- Second lock of a folding doll stroller: it catches the knee bracket if the main lock opens, and must engage by itself.
- Datum: its pivot, a 4 mm rivet across the rear leg, an 11 mm tube. Positions are given up the leg and forward of its axis.
- Knee bracket, frame open: its underside runs from 43 up, 16 forward to 34 up, 53 forward. It sinks toward the latch as the frame folds.
- Another bracket surrounds the leg from 47 up.
- Torsion spring: coiled on the rivet at the leg's inner side, 6.8 mm across and about 4 mm long. One end hooks on the leg. It gives 24 N mm shut and 52 N mm with the latch swung back.
- Load: about 50 N from the knee bracket, plus shock.
- An adult's finger holds it back, from the outer side, to let the frame fold.
- 100,000 a year for the right side.

The load should go into the leg, not into the spring. So the latch is a closed wedge round the tube, in PP. Its fin reaches 28 mm forward and stands about 10 mm under the knee bracket. When the bracket lands, the load passes about 21 mm from the pivot, and the latch's 2 mm back wall presses on the leg: 50 × 21/35 = 30 N near its upper end. That wall and the one under the fin tie the two cheeks, so they can't spread.

The inner room is a wedge too. It lets the latch swing 28°, until the wall under the fin meets the leg; the fin then lies close to the leg, behind the bracket. The inner cheek steps out to 12 mm from the middle to house the spring.

A peg stands 4 mm proud on the outer side, 32 mm from the pivot, so the finger needs only 52/32 = 1.6 N. Peg and fin tip are cored to avoid lumps. The latch is moulded on its side, and one slide forms the room.

The part in CadQuery (millimetres):

```python
"""Right latch. A closed wedge round the rear leg. Its spring keeps the fin under the knee bracket, whose load presses its back on the leg.

The origin is the pivot, in the middle of the leg; x runs up the leg, y backward (so the fin is at -y) and z to the outer side."""

from math import cos, radians, tan
import cadquery as cq

TUBE = 11
TUBE_R = TUBE / 2
HOLE = 4.3
GAP = 0.1  # between pieces on one rivet
DRAFT = 0.6
BORE = 11.3
BRACKET = 16
LATCH_TOP, LATCH_HEEL, LATCH_SWING, PEG_R, PEG_H = 35, 3, 28, 4.2, 4
FIN, FIN_R, FIN_PIN, PEG = (30.5, -31), 3.5, (27.2, -24.2), (30.5, 9.9)
LATCH_IN, SPRING_ROOM, SPRING_WALL = 12, 4.1, 11  # the inner cheek steps out round the spring


def latch_room():
    """Room for the rear leg to swing between the back and the wall under the fin, and for the spring beside it."""
    back, lean = TUBE_R + GAP, radians(LATCH_SWING)
    sections = []
    for x in (0, LATCH_TOP + 20):
        wall, half = back / cos(lean) + x * tan(lean), BORE / 2 + x * tan(radians(0.5))
        section = (
            cq.Sketch()
            .push([((back - wall) / 2, 0)])
            .rect(back + wall, 2 * half)
            .reset()
            .vertices("<X")
            .fillet(3)
            .reset()
        )
        sections.append(section.moved(cq.Location(cq.Vector(0, 0, x))))
    swing = cq.Workplane("YZ").placeSketch(*sections).loft()

    length = LATCH_TOP + 20 + TUBE_R + 1
    width, height = back + SPRING_WALL, BORE + SPRING_ROOM
    growth = 2 * length * tan(radians(0.5))
    spring = (
        cq.Workplane("YZ", origin=(-TUBE_R - 1, (back - SPRING_WALL) / 2, -SPRING_ROOM / 2))
        .rect(width, height)
        .workplane(offset=length)
        .rect(width + growth, height + growth)
        .loft()
    )
    return swing.union(spring)


def latch_hollows():
    """They core out the peg and the fin's tip from the inner side."""
    part = cq.Workplane()
    for centre, radius, top in ((PEG, PEG_R / 2, BRACKET / 2 + PEG_H - 2), (FIN_PIN, 1.4, BORE / 2)):
        depth = top + LATCH_IN + 1
        hollow = (
            cq.Workplane("XY", origin=(*centre, top))
            .circle(radius)
            .workplane(offset=-depth)
            .circle(radius + depth * tan(radians(DRAFT)))
            .loft()
        )
        part = part.add(hollow)
    return part.combine()


outline = (
    cq.Sketch()
    .polygon([
        (-TUBE_R, TUBE_R),
        (-TUBE_R, -1),
        FIN,
        (LATCH_TOP, BRACKET / 2),
        (4 * LATCH_HEEL, BRACKET / 2),
        (LATCH_HEEL, TUBE_R + 1.2),
        (LATCH_HEEL, TUBE_R),
        (-TUBE_R, TUBE_R),
    ])
    .vertices("<Y")
    .fillet(FIN_R)
    .reset()
    .vertices("<X")
    .fillet(4)
    .reset()
    .push([PEG])
    .circle(PEG_R)
    .reset()
    .clean()
)

outer = cq.Workplane().placeSketch(outline).extrude(BRACKET / 2, taper=1)
inner = cq.Workplane().placeSketch(outline).extrude(LATCH_IN, taper=1).mirror("XY")

# the inner cheek is full height only beside the spring
step = -SPRING_WALL - 2.2
below_spring = (
    cq.Workplane("YZ")
    .polyline([
        (step, -BRACKET / 2),
        (step + LATCH_IN * tan(radians(1)), -BRACKET / 2 - LATCH_IN),
        (step - LATCH_TOP, -BRACKET / 2 - LATCH_IN),
        (step - LATCH_TOP, -BRACKET / 2),
    ])
    .close()
    .extrude(3 * LATCH_TOP / 2, both=True)
)

peg = (
    cq.Workplane("XY", origin=(*PEG, 0))
    .circle(PEG_R - 0.3)
    .extrude(BRACKET / 2 + PEG_H, taper=1)
    .faces(">Z")
    .edges()
    .fillet(0.8)
)

result = (
    outer.union(inner)
    .cut(below_spring)
    .union(peg)
    .cut(latch_hollows())
    .cut(latch_room())
    .cut(cq.Workplane().circle(HOLE / 2).extrude(2 * LATCH_IN, both=True))
)
```
